Design the plate that clamps a quadcopter's four arms from below and runs forward as the floor of its nose. Datum: frame centre, x to the tail, y to the right.

The arm roots are 6 mm thick and fill a block of 80 x 46 mm round the centre; the arms leave it at 48 degrees to x. A 3 mm plate clamps them from above. M3 screws pass at (±35, ±35.5), (±33, ±15.25) and (±15.25, ±15.25). Two M3 posts stand at (-106.5, ±15.25). Two upright camera plates, 2 mm thick, stand at y = ±10.5 on tabs 8 mm long, centred on x = -97. Leave a 20 mm square of M2 holes round x = -62.5 for a spare board.

Each rotor lifts 40 N at (±148, ±161). Outdoor use, dry. 2,000 a year.

The rotors bend the frame across its middle, and the two plates take that as a couple. Two arms give 80 N x 148 mm = 11.8 N m. With 3 mm plates, 9 mm apart between their middles, that is 1.3 kN in each. At x = 0 this plate is 46 mm wide, so the stress is under 10 MPa, and 6061 is ample.

It is routed from sheet in one set-up. Four ears reach out to y = ±42.5 under the arms, because every millimetre of support shortens the arm's free length. Between front and rear ears the edge turns with a 16 mm radius, since a sharp corner there would gather stress.

The nose is at most 44 mm wide. The tab slots are 8.1 x 2.1 mm with round reliefs at the corners, so that square tabs seat on flat ends. Long slots beside them take cable ties. The M3 holes are 3.2 mm.

CAD program (build123d, mm):

```python
"""Lower plate."""

from math import cos, radians, sin
from build123d import *

WHEELBASE, DIAGONAL_ANGLE = 438, 47.4
MOTOR_X, MOTOR_Y = (WHEELBASE / 2 * f(radians(DIAGONAL_ANGLE)) for f in (cos, sin))
ARM_ANGLE = 48
PLATE_T = 3
CHEEK_T = 2
EDGE_BREAK = 0.5
M3_CLEAR = 3.2
M2_CLEAR = 2.2
CORE_X, CORE_Y = 40, 23  # the block of arm roots between this plate and the one above
ROOT_OUTER, ROOT_INNER = (10, CORE_Y), (CORE_X, 27)  # where an arm's edges leave it
EAR_Y, EAR_X, EAR_HEEL = 42.5, 42, 35.5
WAIST_R = 16  # of both clamping plates between front and rear arms, where they are bent most
NECK = (-14, 5.5)  # an arm's narrowest place, from the motor's axis
EAR_BOLT = (35, 35.5)
STACK_PITCH = 30.5
WAIST_Y = 19.5
NOSE = [(-102, 4.5, 2), (-111.3, 12.8, 2), (-110.7, 17.3, 2), (-102.5, 21.2, 3), (-67, 22, 2), (-64.5, WAIST_Y, 2)]
WAIST_FLARE = 47
TIE_SLOT_X, TIE_SLOT_Y, TIE_SLOT_LENGTH, TIE_EYE_X, TIE_EYE_D = -91.5, 15.5, 12.5, -88, 3.5
SLOT_W = 2.2
SPARE_X, SPARE_PITCH = -62.5, 20  # holes for a 20 x 20 board in the nose bay
NOSE_POST = (-106.5, STACK_PITCH / 2)
MID_POST = (33, STACK_PITCH / 2)
CAMERA_W = 19
TAB_X = -97
TAB_W = 8
TAB_PLAY = 0.1
TAB_RELIEF = 1.6
ARM_PLACE = Location((MOTOR_X, MOTOR_Y, 0), ARM_ANGLE)


def pair(x, y):
    return [(x, y), (x, -y)]


def four(x, y):
    return pair(x, y) + pair(-x, y)


def both_sides(half):
    """A closed row of corners from those on the +y side."""
    return [*half, *((x, -y, *r) for x, y, *r in reversed(half) if y)]


def fore(corners):
    """The same corners ahead of the centre."""
    return [(-x, y, r) for x, y, r in reversed(corners)]


def rounded(corners, radius=None):
    """A face from corners (x, y, corner radius), or (x, y) with one radius for all."""
    with BuildSketch(mode=Mode.PRIVATE) as face:
        with BuildLine():
            FilletPolyline(*(c[:2] for c in corners), radius=[radius or c[2] for c in corners], close=True)
        make_face()
    return face.sketch if face.face().normal_at().Z > 0 else Sketch([-face.face()])


def arm_edge(root, side, y):
    """Where the rear right arm's outer (1) or inner (-1) edge crosses y."""
    neck = (ARM_PLACE * Pos(NECK[0], side * NECK[1])).position
    return root[0] + (neck.X - root[0]) * (y - root[1]) / (neck.Y - root[1]), y


EAR = [(*ROOT_OUTER, WAIST_R), (*arm_edge(ROOT_OUTER, 1, EAR_Y), 2), (EAR_X, EAR_Y, 2), (*arm_edge(ROOT_INNER, -1, EAR_HEEL), 2), (*ROOT_INNER, 2)]
ARM_SCREWS, MID_POSTS = four(*EAR_BOLT), four(*MID_POST)
STACK_SCREWS = four(STACK_PITCH / 2, STACK_PITCH / 2)
CHEEK_Y = (CAMERA_W + CHEEK_T) / 2


def nose_slots():
    """Slots for the camera plates' tabs and for cable ties."""
    with BuildSketch(mode=Mode.PRIVATE) as slots:
        with Locations(*pair(TAB_X, CHEEK_Y)):
            Rectangle(TAB_W + TAB_PLAY, CHEEK_T + TAB_PLAY)
            with GridLocations(TAB_W + TAB_PLAY - TAB_RELIEF, CHEEK_T + TAB_PLAY, 2, 2):
                Circle(TAB_RELIEF / 2)  # reliefs, so that the ends are flat and bear on the tab
        with Locations(*pair(TIE_SLOT_X, TIE_SLOT_Y)):
            SlotOverall(TIE_SLOT_LENGTH, SLOT_W)
        with Locations(*pair(TIE_EYE_X, TIE_SLOT_Y)):
            Circle(TIE_EYE_D / 2)
    return slots.sketch


def lower_plate_sketch():
    with BuildSketch(mode=Mode.PRIVATE) as outline:
        add(rounded(both_sides([*NOSE, (-WAIST_FLARE, WAIST_Y, 2), *fore(EAR), *EAR])))
        add(nose_slots(), mode=Mode.SUBTRACT)
        with Locations(*ARM_SCREWS, *MID_POSTS, *STACK_SCREWS, *pair(*NOSE_POST)):
            Circle(M3_CLEAR / 2, mode=Mode.SUBTRACT)
        with Locations((SPARE_X, 0)), GridLocations(SPARE_PITCH, SPARE_PITCH, 2, 2):
            Circle(M2_CLEAR / 2, mode=Mode.SUBTRACT)
    return outline.sketch


with BuildPart() as plate:
    extrude(lower_plate_sketch(), PLATE_T)
    chamfer(plate.faces().sort_by(Axis.Z)[-1].outer_wire().edges(), EDGE_BREAK)

result = plate.part
```
